On a cargo drone's landing gear a horizontal carbon rail ties two splayed legs together, and this is one half of the split joint between rail and leg, which must hold up to 140 N along the rail in a 2 g landing. Both tubes are 18 mm across, their axes cross at 72.8° between the rail and the leg's upper part, the rail's end stands 16 mm from the leg's axis, and a clip on the rail begins 61 mm from that axis. The mating half has M3 threads 15.5 mm beyond the leg's axis at 22 mm above and below the crossing, and 15.5 mm to each side of the rail at 27 and 45 mm along it; the yearly number is 240, for outdoor use.

The carbon tubes should be neither drilled nor glued, so the joint grips them by friction. Each half is milled from 6061 plate: at 240 a year a casting tool would not pay.

The half grips 60 mm of the leg, and the rail from its end at 16 mm out to 52 mm. That leaves 9 mm before the clip. The shells are 2 mm thick over the leg and 1.5 mm over the rail, on a flange that is 5 mm thick from the tubes' centre plane.

The joint face is cut back 0.3 mm from that plane, so the screws squeeze the tubes before the halves touch. Six clearance holes of 3.4 mm match the other half's threads. An M3 screw at 1 N m pulls about 1 / (0.2 x 0.003) = 1.7 kN, and four of them stand beside the rail, so 140 N won't slide it.

Between the two end lugs the flange behind the leg is cut away.

The part in OpenSCAD (millimetres):

```openscad
// Tee front.

$fn = 96;

PINCH = 0.3;  // each half of a split clamp stops this short of the tube's axis
LEG_ANGLE = 56;
LEG_SPLAY = 32;
LEG_D = 18;
SHELL_R = 11;
BRANCH_R = 10.5;
SHELL_FLANGE = 5;
SHELL_SCREW = 15.5;
SHELL_EDGE = 20;
SHELL_LUG_L = 16;
SHELL_CORNER_R = 4;
SHELL_ROOT_R = 3.2;
SHELL_TIP_SCREW = 7;
TEE_ROOT_SCREW = 27;
TEE_SPAN = [-30, 30];
TEE_BRANCH = 52;
CLEAR = 3.4;  // clearance holes
TEE_ANGLE = acos(sin(LEG_SPLAY) * cos(LEG_ANGLE));  // from the leg to the rail
eps = 0.01;

function turn(point, degrees) = [
    point[0] * cos(degrees) - point[1] * sin(degrees),
    point[0] * sin(degrees) + point[1] * cos(degrees)
];

// A place beside the rail that leaves the leg (y) at TEE_ANGLE.
function branch(along, across) = turn([along, across], 90 - TEE_ANGLE);

function unit(v) = v / norm(v);

// Points of the arc that rounds corner p.
function arc(before, p, after, r) =
    let (
        back = unit(before - p),
        on = unit(after - p),
        half = acos(back * on) / 2,
        centre = p + unit(back + on) * r / sin(half),
        start = p + back * r / tan(half) - centre,
        a = atan2(start[1], start[0]),
        sweep = sign(cross(-back, on)) * (180 - 2 * half),
        n = ceil($fn * abs(sweep) / 360)
    )
    [for (i = [0 : n]) centre + r * [cos(a + sweep * i / n), sin(a + sweep * i / n)]];

// A flat outline through [[x, y], corner radius]; radius 0 stays sharp.
module outline(corners) {
    n = len(corners);
    polygon([
        for (i = [0 : n - 1])
            let (p = corners[i][0], r = corners[i][1])
            each r == 0 ? [p] : arc(corners[(i + n - 1) % n][0], p, corners[(i + 1) % n][0], r)
    ]);
}

module rod(d, z0, z1) {
    translate([0, 0, z0]) cylinder(d = d, h = z1 - z0);
}

module along_leg() {
    rotate([-90, 0, 0]) children();
}

module along_branch() {
    rotate([0, 0, 90 - TEE_ANGLE]) rotate([0, 90, 0]) children();
}

low = TEE_SPAN[0];
high = TEE_SPAN[1];

// where the branch's edges meet the side of the leg's shell
roots = [
    for (s = [-SHELL_EDGE, SHELL_EDGE])
        branch((SHELL_R + s * cos(TEE_ANGLE)) / sin(TEE_ANGLE), s)
];

flange = [
    [[SHELL_R, low], 0],
    [roots[0], SHELL_ROOT_R],
    [branch(TEE_BRANCH, -SHELL_EDGE), SHELL_CORNER_R],
    [branch(TEE_BRANCH, SHELL_EDGE), SHELL_CORNER_R],
    [roots[1], SHELL_ROOT_R],
    [[SHELL_R, high], 0],
    [[-SHELL_EDGE, high], SHELL_CORNER_R],
    [[-SHELL_EDGE, high - SHELL_LUG_L], SHELL_CORNER_R],
    [[-SHELL_R, high - SHELL_LUG_L], SHELL_ROOT_R],
    [[-SHELL_R, low + SHELL_LUG_L], SHELL_ROOT_R],
    [[-SHELL_EDGE, low + SHELL_LUG_L], SHELL_CORNER_R],
    [[-SHELL_EDGE, low], SHELL_CORNER_R]
];

screws = [
    [-SHELL_SCREW, high - SHELL_LUG_L / 2],
    [-SHELL_SCREW, low + SHELL_LUG_L / 2],
    for (s = [-SHELL_SCREW, SHELL_SCREW]) branch(TEE_BRANCH - SHELL_TIP_SCREW, s),
    for (s = [-SHELL_SCREW, SHELL_SCREW]) branch(TEE_ROOT_SCREW, s)
];

difference() {
    union() {
        linear_extrude(SHELL_FLANGE) outline(flange);
        along_leg() rod(2 * SHELL_R, low, high);
        along_branch() rod(2 * BRANCH_R, 0, TEE_BRANCH);
    }

    // everything below the split
    translate([-100, -100, PINCH - 50]) cube([200, 200, 50]);

    // tubes
    along_leg() rod(LEG_D, low - 1, high + 1);
    along_branch() rod(LEG_D, 0, TEE_BRANCH + 1);

    for (p = screws)
        translate(p) rod(CLEAR, -SHELL_FLANGE, SHELL_FLANGE + eps);
}
```
